Beside the pressure dial on a lifter's handlebar, the operator needs a two-way rotary switch, but the dial's own panel is only 100 mm wide and has no room for it. The switch, with a 22 mm barrel and a Ø28 mm head, belongs 74 mm to the left of the dial's axis and 25 mm below it, and may be pushed with 50 N; what carries it lies behind the 4 mm panel, clamped there by a regulator with an M20 × 1 neck on the dial's axis and a Ø36 mm shoulder, and an M3 × 8 screw comes through the 1 mm dial and the panel at 34 mm radius, 107° round from the right. Sixty a year.

The regulator's neck already clamps the panel, so a plate slipped on the same neck needs no bracket. A clamp on one round neck could turn, though. The dial's M3 screw stops that: after 1 mm of dial and 4 mm of panel it has 3 mm left, which is the plate's thickness and the length of its thread.

The plate is laser-cut from 5052-H32, tapped and powder coated. A Ø80 disc round the neck backs the regulator's shoulder and takes in the M3 hole. From it a 49 mm wide arm runs left and ends 24.5 mm beyond the switch's centre, a square field round its head.

A push on the switch bends the arm where it leaves the disc, 34 mm away: 50 × 34 / 73.5 mm³ = 23 MPa. Round the regulator's shoulder, 78 mm from the switch to the axis, it comes to about 6 × 50 × 78 / (π × 18 × 3²) = 46 MPa, still low for this alloy. The holes are 20.5 and 22.5 mm, with 0.5 mm of play on each thread.

The model, in CadQuery:

```python
"""Selector plate."""

import math
import cadquery as cq

M3_D = 3
M20X1_CLEAR = 20.5
M22X15_CLEAR = 22.5
DIAL_Z = 130
DIAL_PIN_R, DIAL_PIN_ANGLE = 34, 107
SELECTOR_X, SELECTOR_Z, SELECTOR_PLATE, SELECTOR_PLATE_T, SELECTOR_BOSS_D = -74, 105, 49, 3, 80


def polar(radius, angle):
    return radius * math.cos(math.radians(angle)), radius * math.sin(math.radians(angle))


DIAL_PIN = polar(DIAL_PIN_R, DIAL_PIN_ANGLE)
SELECTOR_AT = (SELECTOR_X, SELECTOR_Z - DIAL_Z)

arm = (
    cq.Workplane("XY")
    .box(SELECTOR_PLATE / 2 - SELECTOR_X, SELECTOR_PLATE, SELECTOR_PLATE_T, centered=(False, True, False))
    .edges("|Z")
    .fillet(2)
    .translate((SELECTOR_X - SELECTOR_PLATE / 2, SELECTOR_AT[1] - 1, 0))
)

plate = (
    cq.Workplane("XY")
    .circle(SELECTOR_BOSS_D / 2)
    .extrude(SELECTOR_PLATE_T)
    .union(arm)
    .pushPoints([(0, 0)])
    .circle(M20X1_CLEAR / 2)
    .cutBlind(SELECTOR_PLATE_T)
    .pushPoints([SELECTOR_AT])
    .circle(M22X15_CLEAR / 2)
    .cutBlind(SELECTOR_PLATE_T)
    .pushPoints([DIAL_PIN])
    .circle(M3_D / 2)
    .cutBlind(SELECTOR_PLATE_T)
)

result = plate
```
